Air leaves our orchard sprayer's fan outward, through a ring-shaped gap 163 mm wide. A pipe in this gap feeds the nozzles on the right side. Design it; 300 a year.

Datum: the fan's axis and the back plate's rear face; angles from the top.

- Six nozzle bosses point straight outward, 81 mm behind the plate, at 18, 40, 62, 84, 106 and 128 degrees. Their necks, 11.9 mm across, are set into the pipe.
- Boss and nozzle stand 70 mm out from the pipe; tips stay within 460 mm of the axis. The fan's cone reaches 345 mm at the plate.
- Three lugs hold the pipe to the plate, at 29, 95 and 150 degrees.
- The feed comes through a 26 mm hole in the 4 mm plate, 53 mm right of the axis and 380 below it. A hose tail for a 19 mm hose joins the pipe 29 mm ahead of the plate's rear face.

30 L/min at 1.3 MPa, rated 2.5 MPa; acid and copper sprays.

The pipe meets corrosive sprays inside and out, so it is stainless 304, pickled once bosses, lugs and ends are welded on. One bent tube from feed to top has no joint in the airstream.

I take 19 × 1.5 mm. The 16 mm bore carries 30 L/min at 2.5 m/s, and 2.5 MPa gives 2.5 × 8 / 1.5 = 13 MPa of hoop stress. The outside matches the hose tail, which is butt-welded on.

The tube is rolled to a radius of 375 mm. Its inner side clears the cone's rim by 20 mm, and the nozzles' tips end at about 455. The curve runs from 10 to 160 degrees, past the first and last fixings, with a short straight at the top for a plug. At the foot it runs straight on, then turns forward on a 40 mm radius, about twice its diameter, and passes through the plate with 3.5 mm of play all round.

Six 12 mm holes, drilled through the outer wall only, locate the bosses' necks before welding.

CAD program (CadQuery, mm):

```python
"""Right nozzle arc.

The origin lies on the fan's axis, 81 behind the back plate's rear face; x points to the rear, y to the right, z up.
ARC_X and ARC_TAIL are places along the whole sprayer; only their difference counts here.
"""

import math
import cadquery as cq

X = cq.Vector(1, 0, 0)
Y = cq.Vector(0, 1, 0)
ARC_X = 1235
ARC_R = 375
ARC_D = 19
ARC_WALL = 1.5
ARC_ENDS = (10, 160)
ARC_BEND = 40
ARC_LEAD = 40
ARC_TAIL = 1125
NOZZLE_ANGLES = range(18, 129, 22)
BOSS_PIN = 12


def radial(s, angle):
    return cq.Vector(0, s * math.sin(math.radians(angle)), math.cos(math.radians(angle)))


def round_arc(angle):
    return radial(1, angle + 90)


ARC_CORNER = radial(1, ARC_ENDS[1]) * ARC_R + round_arc(ARC_ENDS[1]) * (ARC_LEAD + ARC_BEND)
ARC_START = radial(1, ARC_ENDS[0]) * ARC_R - round_arc(ARC_ENDS[0]) * ARC_LEAD
ARC_END = ARC_CORNER + X * (ARC_TAIL - ARC_X)

first, last = (radial(1, a) * ARC_R for a in ARC_ENDS)
bend_start = ARC_CORNER - round_arc(ARC_ENDS[1]) * ARC_BEND
bend_end = ARC_CORNER - X * ARC_BEND
line = cq.Wire.assembleEdges(
    [
        cq.Edge.makeLine(ARC_START, first),
        cq.Edge.makeThreePointArc(first, Y * ARC_R, last),
        cq.Edge.makeLine(last, bend_start),
        cq.Edge.makeTangentArc(bend_start, round_arc(ARC_ENDS[1]), bend_end),
        cq.Edge.makeLine(bend_end, ARC_END),
    ]
)

arc = (
    cq.Workplane(cq.Plane(ARC_START, X, round_arc(ARC_ENDS[0])))
    .circle(ARC_D / 2)
    .circle(ARC_D / 2 - ARC_WALL)
    .sweep(line)
)
for a in NOZZLE_ANGLES:
    bore = cq.Workplane(cq.Plane(radial(1, a) * ARC_R, X, radial(1, a))).circle(BOSS_PIN / 2).extrude(ARC_D)
    arc = arc.cut(bore)

result = arc
```
